We need the main lengthwise beam for the frame of a 15 t cart. Two are used per cart, 80 a year.

Measure from the middle of the cart and from the deck's underside. The deck rests on the beam. A load runner, 230 to 330 from the centre line, puts 74 kN along 2.5 m of it. The beam's inner face stands 248 from the centre line, and a 25 mm seat plate for each of the two drive units joins it, 335 to 825 each way and 42.5 to 67.5 below the deck. Cross plates hold the beam from below at 199 to 211 and 1,070 to 1,082 each way. End plates close it, with inner faces at ±1,468; a 14 mm hole in each vents the tube while the frame is welded and stress-relieved.

There is room for 105 mm of width and 105 of depth; cables run below. As the frame bends, the beam's top is also squeezed by up to 31 N/mm². It works indoors, in a steel frame.

The beam bends between cross plates 859 mm apart and needs flat sides for the deck and the seat plates. A square tube gives both, and resists twist better than an open channel.

I take S355 tube, 100 × 100 × 8, with 12 mm outer corners. The runner's load is 74,000 / 2,500 = 29.6 N/mm. As a simple span that makes 29.6 × 859² / 8 = 2.73 kNm, and with a section modulus of about 79,000 mm³ the stress is 35 N/mm², or 66 with the frame's own bending. Bending alone would allow a thinner wall; 8 mm suits the welds to the thick seat plates.

At 100 wide and deep it stays within the 105 mm of room. It is sawn square to 2,936, the distance between the end plates, and has no holes. All its joints are welds, so sawing is the only work on it.

The model, in build123d:

```python
"""Girder. It lies along x; the origin is the middle of the tube, 298 from the cart's centre line and 50 below the deck's underside."""

from build123d import *

LENGTH = 3200
CORNER = 120
PLATE_T = 12
WALL_END = LENGTH / 2 - CORNER
GIRDER = 100
GIRDER_T = 8
GIRDER_R = 12
END_Y = WALL_END - PLATE_T

with BuildPart() as girder:
    with BuildSketch(Plane.YZ):
        RectangleRounded(GIRDER, GIRDER, GIRDER_R)
        RectangleRounded(GIRDER - 2 * GIRDER_T, GIRDER - 2 * GIRDER_T, GIRDER_R - GIRDER_T, mode=Mode.SUBTRACT)
    extrude(amount=END_Y, both=True)

result = girder.part
```
